Ten permanent magnets go round a servo motor's shaft, and the core beneath them is built up from this sheet. Yearly need: 3,000,000, for cores 52.5 mm long.

From the motor axis outward: the shaft is knurled to 18.04 mm in diameter and the core is pressed on it. The magnets are flat underneath, 7.5 mm wide, 52 long and 2.77 thick at the middle. They are evenly spaced and glued with a 0.03 mm film. A 0.2 mm wrap over them brings the rotor to 30 mm in diameter.

The sheets pass on 3.81 N m at peak, at up to 5,000 rpm and about 110 °C. They also carry the flux from each magnet to its neighbours.

Working in from the 30 mm outside, less wrap, magnet and glue, the magnets' seats lie 12 mm from the axis. Flat magnets want flat seats, so the outline is a regular ten-sided figure. Each side is 7.8 mm between corners; after the 0.2 mm corner radius about 7.7 mm is flat, enough for a 7.5 mm magnet.

The 18 mm bore leaves 3 mm of steel under each flat. Half a magnet's flux, 3.75 mm at about 1 T, passes there at some 1.25 T, which the steel carries easily.

It is stamped from 0.35 mm M270-35A with bonding varnish, 150 to a core. A compound die cuts bore and flats in one stroke, so the magnets run true to the shaft. The bore is 0.04 mm under the knurl. At peak torque each sheet passes on only about 3 N at its bore.

The model, in CadQuery:

```python
"""Rotor lamination."""

import math
import cadquery as cq

SHEET = 0.35
PUNCH_R = 0.2
POLES = 10
CORE_BORE = 18
CORE_FLAT = 12


def rotor_corners():
    """A flat for each magnet."""
    radius = CORE_FLAT / math.cos(math.pi / POLES)
    angles = [math.pi / POLES * (2 * k + 1) for k in range(POLES)]
    return [(radius * math.cos(a), radius * math.sin(a)) for a in angles]


lamination = (
    cq.Workplane("XY")
    .polyline(rotor_corners())
    .close()
    .extrude(SHEET)
    .edges("|Z")
    .fillet(PUNCH_R)
    .faces(">Z")
    .workplane(origin=(0, 0, 0))
    .hole(CORE_BORE)
)

result = lamination
```
